Behind each 120 V lamp of an underwater camera, a wiring chamber has to be closed against 7.5 bar of seawater and opened again for repair. The aluminium lamp base ends in a flat face, 47.8 mm across: from its centre out come a recess of 28 mm, 2.5 mm deep, a groove with a 30 × 2 O-ring, and three M3 threads, 7.5 mm deep, on a 41 mm circle. A PVC shroud of 56 mm outside diameter surrounds the base and ends 0.2 mm ahead of that face. The closure must have its own earth connection on the dry side, for an M3 screw 5 mm long; 240 are needed a year.

A plain disc is enough, provided that it stays stiff over the O-ring. At 6 mm thick, supported at about 17 mm radius, it sees 1.25 × 0.75 × (17/6)² = 7.5 MPa, little for 6061 aluminium. It is turned from rod and anodised black against seawater.

A 27.8 mm pilot, 2 mm long, centres it in the recess, so the three countersunk M3 screws find their threads. The 55 mm diameter covers the joint between base and shroud, while the disc bears on the base only. The outer edge is rounded to 3 mm because it faces knocks and ropes.

The earth thread is cut into the pilot from the dry side. Its drill stops 6 mm deep in 8 mm of metal, which leaves 2 mm and no path for water. The land round it stays free of anodising for contact.

CAD program (FreeCAD, mm):

```python
"""Lamp cover."""

import math
import FreeCAD as App
import Part
from FreeCAD import Vector

FIT = 0.1  # play of the pilot in its recess, on each side
BASE_SCREWS = 3
BASE_PCD = 41
COVER_D, COVER_T, COVER_EDGE, COVER_PILOT, PILOT_D = 55, 6, 3, 2, 28
COVER_THREAD = 5.2
COVER_DRILL = 6
PITCH = {2.5: 0.45, 3: 0.5, 4: 0.7, 5: 0.8, 6: 1}
CLEARANCE = {2.5: 2.9, 3: 3.4, 4: 4.5, 5: 5.5, 6: 6.6}
COUNTERSINK = {3: 6.8, 4: 9}


def polar(radius, degrees):
    return radius * math.cos(math.radians(degrees)), radius * math.sin(math.radians(degrees))


def spaced(count, first=0):
    return [first + 360 * k / count for k in range(count)]


def rim(part, radius, z):
    """The circular edge of that radius and height about a piece's z axis."""
    return [e for e in part.Edges if isinstance(e.Curve, Part.Circle) and abs(e.Curve.Radius - radius) < 1e-3 and (e.Curve.Center - Vector(0, 0, z)).Length < 1e-3]


BASE_AT = [polar(BASE_PCD / 2, a) for a in spaced(BASE_SCREWS)]

pilot = (PILOT_D - 2 * FIT) / 2
cover = Part.makeCylinder(COVER_D / 2, COVER_T)
cover = cover.fuse(Part.makeCylinder(pilot, COVER_PILOT, Vector(0, 0, -COVER_PILOT))).removeSplitter()
cover = cover.makeFillet(COVER_EDGE, rim(cover, COVER_D / 2, COVER_T))
cover = cover.makeChamfer(0.5, rim(cover, pilot, -COVER_PILOT))

hole_r, sink_r = CLEARANCE[3] / 2, COUNTERSINK[3] / 2
sink_depth = sink_r - hole_r  # 90 degree countersink
for x, y in BASE_AT:
    cover = cover.cut(Part.makeCylinder(hole_r, COVER_T + 2, Vector(x, y, -1)))
    cover = cover.cut(Part.makeCone(hole_r, sink_r, sink_depth, Vector(x, y, COVER_T - sink_depth)))

# earth point, M3
bottom = Vector(0, 0, -COVER_PILOT)
cover = cover.cut(Part.makeCylinder(3 / 2, COVER_THREAD, bottom))
cover = cover.cut(Part.makeCylinder((3 - PITCH[3]) / 2, COVER_DRILL, bottom))

result = cover
Part.show(result)
```
